A marking laser shines down onto the work. Its beam must be enclosed while the laser head is set up or down by hand. We need the outer, fixed half of that enclosure.

Heights are from the horizontal plate it stands on, on the beam's axis. The plate has a 90 mm hole for the beam and is 180 mm wide.

- The inner tube hangs from the laser head and is 100 mm outside. Its lower end is at 105 in the normal position, and moves between 5 and 205. The two must always overlap by 10 mm or more, and never touch.
- A fume outlet, 40 mm outside diameter, joins from one side at height 55. Its square end lies 51 mm from the axis. It has to draw freely in the normal position.

No stray light may be thrown back off the surface. The only loads are a hose and a careless elbow. 40 a year.

The overlap at the top of the travel sets the length. The inner tube's end rises to 205 mm, so a 216 mm tube still overlaps it by 11 mm.

Stock tube of 110 x 3 mm in 6061-T6 has a 104 mm bore. That leaves 2 mm all round the inner tube, enough to slide without touching. Only the outlet's square end stands up to 1 mm into the bore: file it flush after welding, or just 1 mm is left there.

In the normal position the tubes overlap by 111 mm, and light from the plate's hole cannot get straight out. It has to bounce at least once, as the matt wall scatters some of it up the gap. With the head raised by 50 mm or more, some gets straight out. At the top of the travel, a line from the hole's edge past the inner tube's end leaves 50.3 mm from the axis, within the bore's radius of 52 mm. A longer tube is no cure, as the screw heads under the laser head come down to 218 mm. Before this is made, the lift needs a switch that holds the laser off whenever the head is more than 10 mm above its normal position. The 3 mm wall stands a knock and can be welded to plate and outlet.

The only cut besides the two saw cuts is a 40 mm hole in one side at height 55. Its upper edge is at 75 mm, 30 mm below the inner tube in the normal position. Lowered by more than 30 mm, the inner tube begins to cover the hole and the draught falls. Matt black coating after welding soaks up stray light.

The model, in build123d:

```python
"""Shroud tube."""

from build123d import *

RIGHT = (1, 0, 0)
UP = (0, 0, 1)
CUT = Mode.SUBTRACT


def onto(points, x=None, y=None, z=None):
    """The same pattern on another face."""
    return [tuple(old if new is None else new for old, new in zip(p, (x, y, z))) for p in points]


NOZZLE_D = 40
SHROUD_TUBE = (110, 3, 216)
SHROUD_PORT = (51, 0, 55)


def facing(point, way):
    return Location(Plane(point, z_dir=way))


def turned(profile, point=(0, 0, 0), way=UP, mode=Mode.ADD):
    """Revolves a profile of (radius, height) corners."""
    with BuildSketch(Plane.XZ) as section:
        Polygon(*profile, align=None)
    revolve(facing(point, way) * section.sketch, Axis(point, way), mode=mode)


def boss(points, way, diameter, length, mode=Mode.ADD):
    with Locations(*[facing(p, way) for p in points]):
        Cylinder(diameter / 2, length, align=(Align.CENTER, Align.CENTER, Align.MIN), mode=mode)


def holes(points, way, diameter, depth):
    boss(points, way, diameter, depth, CUT)


def round_tube(diameter, wall, length):
    return sleeve(diameter - 2 * wall, diameter, length)


def revolved(profile):
    with BuildPart() as part:
        turned(profile)
    return part.part


def sleeve(bore, outside, height):
    return revolved([(bore / 2, 0), (outside / 2, 0), (outside / 2, height), (bore / 2, height)])


with BuildPart() as part:
    add(round_tube(*SHROUD_TUBE))
    holes(onto([SHROUD_PORT], x=0), RIGHT, NOZZLE_D, SHROUD_TUBE[0])

result = part.part
```
